We need the left side cover of a robot's base, wrapping round its rear corner; 60 a year. Heights count from the floor and lengths from the drive axle, forward positive. The body's half width is 252, 243 and 222 mm at heights of 56, 250 and 440, and its half length 316, 307 and 286 mm. Its bowed side and rear meet 215, 206 and 186 mm from the centre line and 263, 254 and 234 mm behind the axle, in a corner rounded to 8, 17 and 28 mm. The front panel's seam is at 166. The top cover's seam starts there at height 366 and rises rearward by 5.5 degrees. The rear door's seam lies 151 mm from the centre line at the foot and leans outward by 3.6 degrees; above a height of about 350 the door's edge is cut back by up to 4 mm more, and over its lowest 15 mm a finger notch takes about 27 mm off it. Below is a bumper, its top at 55. The frame has M5 threads just behind the cover at (length, height) 148, 75; -236, 75; 148, 350; and -208, 385. Between two of them it may stray by 1.9 mm, and the temperature varies by 20 K. It takes knocks, but no load.

A bowed skin of this size at 60 a year suits vacuum forming. ABS bears knocks, and a 4 mm sheet leaves about 3 mm after stretching. The body narrows toward the top, so the sheet lifts off its tool.

The edges are routed afterwards, since forming can't hold a seam. Each stands 0.8 mm back from its seam line, so two neighbours leave an even 1.6 mm gap. Only beside the door does it widen: to 5.6 mm near the top, where the door is cut back, and at the finger notch in the door's foot. The foot ends at 56 mm, 1 mm above the bumper.

The four fixing holes decide whether the panel goes on without strain. The frame strays by up to 1.9 mm between two screws, and ABS grows about 0.6 mm more than steel over 384 mm and 20 K. That makes 2.5 mm. An 8 mm hole lets an M5 screw float 1.5 mm each way, 3 mm between two. A flanged head of 11.8 mm still covers the hole when it is fully to one side.

CAD program (build123d, mm):

```python
"""Left panel."""

import functools
import math
from build123d import *

SHELL_ROWS = [(56, 252, 215, 263, 316, 8), (250, 243, 206, 254, 307, 17), (440, 222, 186, 234, 286, 28)]  # z, half width, corner x, corner y, half length, corner radius
SHELL_WALL = 3  # as formed
SHELL_BOTTOM, SHELL_TOP = SHELL_ROWS[0][0], 447
ROOF_FLAT, ROOF_SLOPE = 232, 18  # radius of the level top, and its fall beyond
BAND_X, BAND_SLOPE = 160, 8  # bevel along each side of the top
ROOF_BLEND, EDGE_BLEND = 60, 8
SEAM = 1.6  # gap between two panels
VISOR_Y = 166
VISOR_TOP = 366
WAIST_SLOPE = 5.5  # the top cover's lower edge rises toward the rear
DOOR_X, DOOR_FLARE = 151, 3.6  # half width of the rear panel at its foot; it widens upward
FACET_Y, FACET_TILT = -280, 8  # flat of the rear panel: its place at height STRIP_Z, and its tilt
STRIP_Z = 325
PANEL_HOLE = 8  # a flanged M5 screw floats 1.5 every way in it: between two screws the frame strays by 1.9 at worst, and 20 K adds 0.6
LOW_Z = 75
HIGH_Z = 350
REAR_HIGH_Z = 385
PANEL_FRONT_Y = 148
PANEL_LOW_Y = -236
PANEL_HIGH_Y = -208


def sin(angle):
    return math.sin(math.radians(angle))


def cos(angle):
    return math.cos(math.radians(angle))


def tan(angle):
    return math.tan(math.radians(angle))


def rounded(corners):
    """A polygon through corners (x, y, radius)."""
    with BuildSketch() as outline:
        Polygon(*[corner[:2] for corner in corners], align=None)
        for x, y, radius in corners:
            if radius:
                fillet(outline.vertices().sort_by_distance((x, y, 0))[0], radius)
    return outline.sketch


def shell_row(z):
    """The shell's plan at any height, on a parabola through the three rows."""
    levels = [row[0] for row in SHELL_ROWS]
    weights = [math.prod((z - b) / (a - b) for b in levels if b != a) for a in levels]
    return [sum(w * row[k] for w, row in zip(weights, SHELL_ROWS)) for k in range(1, 6)]


def plan_radii(row):
    """Radii of the side arcs and of the end arcs."""
    side, corner_x, corner_y, end, _ = row
    return [(chord**2 + rise**2) / (2 * rise) for chord, rise in ((corner_y, side - corner_x), (corner_x, end - corner_y))]


def plan(row, inset=0):
    """Four arcs with rounded corners, drawn in by inset."""
    side, _, _, end, radius = row
    side_r, end_r = plan_radii(row)
    a, b = side - side_r, end - end_r
    apart = math.hypot(a, b)
    along = ((side_r - inset) ** 2 - (end_r - inset) ** 2 + apart**2) / (2 * apart)
    across = math.sqrt((side_r - inset) ** 2 - along**2)
    x, y = a - (a * along + b * across) / apart, (b * along - a * across) / apart
    with BuildSketch() as outline:
        with BuildLine():
            for turn in (1, -1):
                ThreePointArc((turn * x, -turn * y), (turn * (side - inset), 0), (turn * x, turn * y))
                ThreePointArc((turn * x, turn * y), (0, turn * (end - inset)), (-turn * x, turn * y))
        make_face()
        fillet(outline.vertices(), radius - inset if radius - inset > 3 else 6)
    return outline.sketch


def on_plan(row, wall, along, inset=0):
    """x, y and the outward heading of a point on the "right", "left", "front" or "rear" arc of a plan."""
    side_r, end_r = plan_radii(row)
    radius, crown = (side_r, row[0]) if wall in ("right", "left") else (end_r, row[3])
    turn = math.degrees(math.asin(along / (radius - inset)))
    out = crown - radius + (radius - inset) * cos(turn)
    return {"right": (out, along, turn), "left": (-out, along, 180 - turn), "front": (along, out, 90 - turn), "rear": (along, -out, turn - 90)}[wall]


def wall_lean(wall, along, z):
    """Degrees by which the shell leans inward there."""
    (x0, y0, heading), (x1, y1, _) = (on_plan(shell_row(z + step), wall, along) for step in (-0.5, 0.5))
    return math.degrees(math.atan((x0 - x1) * cos(heading) + (y0 - y1) * sin(heading)))


def on_wall(wall, along, z, inset=0):
    """A place on the shell with z square to it."""
    x, y, heading = on_plan(shell_row(z), wall, along, SHELL_WALL)
    return Pos(x, y, z) * Rot(0, 0, heading) * Rot(0, 90 - wall_lean(wall, along, z), 0) * Pos(0, 0, SHELL_WALL - inset)


def facet_plane():
    """The flat of the rear panel: x to the right, y up the slope, z out of the panel."""
    return Plane((0, FACET_Y, STRIP_Z), (1, 0, 0), (0, -cos(FACET_TILT), sin(FACET_TILT)))


def waist_plane():
    """The seam under the top cover."""
    return Plane((0, VISOR_Y, VISOR_TOP), (1, 0, 0), (0, sin(WAIST_SLOPE), cos(WAIST_SLOPE)))


def door_plane(side):
    """The seam beside the rear panel; z points away from the middle."""
    return Plane((side * DOOR_X, 0, SHELL_BOTTOM), (0, 1, 0), (side * cos(DOOR_FLARE), 0, -sin(DOOR_FLARE)))


@functools.cache
def skin(inset):
    """The body of the base: its outside at inset 0, its inside at SHELL_WALL."""
    top, knee, far = SHELL_TOP - inset, ROOF_FLAT - inset * tan(ROOF_SLOPE / 2), 400
    with BuildPart() as body:
        loft([Pos(0, 0, z) * plan(shell_row(z), inset) for z in (40, 145, 250, 355, 460)])
        with BuildSketch(Plane.XZ):
            add(rounded([(0, 0, 0), (far, 0, 0), (far, top - (far - knee) * tan(ROOF_SLOPE), 0), (knee, top, ROOF_BLEND - inset), (0, top, 0)]))
        revolve(axis=Axis.Z, mode=Mode.INTERSECT)
        for side in (1, -1):
            split(bisect_by=Plane((side * BAND_X, 0, SHELL_TOP), z_dir=(side * sin(BAND_SLOPE), 0, cos(BAND_SLOPE))).offset(-inset), keep=Keep.BOTTOM)
        split(bisect_by=facet_plane().offset(-inset), keep=Keep.BOTTOM)
        roof_edges = [e for f in body.faces() if f.normal_at(0.5, 0.5).Z > 0.7 for e in f.edges()]
        fillet([e for e in roof_edges if sum(e.is_same(other) for other in roof_edges) == 1], EDGE_BLEND - inset)
    return body.part


@functools.cache
def shell():
    """The whole wall that the panels are cut from."""
    with BuildPart() as wall:
        add(skin(0))
        add(skin(SHELL_WALL), mode=Mode.SUBTRACT)
        split(bisect_by=Plane.XY.offset(SHELL_BOTTOM))
    return wall.part


SIDE_SPOTS = [(PANEL_FRONT_Y, LOW_Z), (PANEL_LOW_Y, LOW_Z), (PANEL_FRONT_Y, HIGH_Z), (PANEL_HIGH_Y, REAR_HIGH_Z)]


@functools.cache
def make_right_panel():
    with BuildPart() as panel:
        add(shell())
        split(bisect_by=door_plane(1).offset(SEAM / 2))
        split(bisect_by=Plane.XZ.offset(SEAM / 2 - VISOR_Y))
        split(bisect_by=waist_plane().offset(-SEAM / 2), keep=Keep.BOTTOM)
        with Locations(*[on_wall("right", y, z) for y, z in SIDE_SPOTS]):
            Hole(PANEL_HOLE / 2, 6)
    return panel.part


with BuildPart() as panel:
    add(mirror(make_right_panel(), about=Plane.YZ, mode=Mode.PRIVATE))

result = panel.part
```
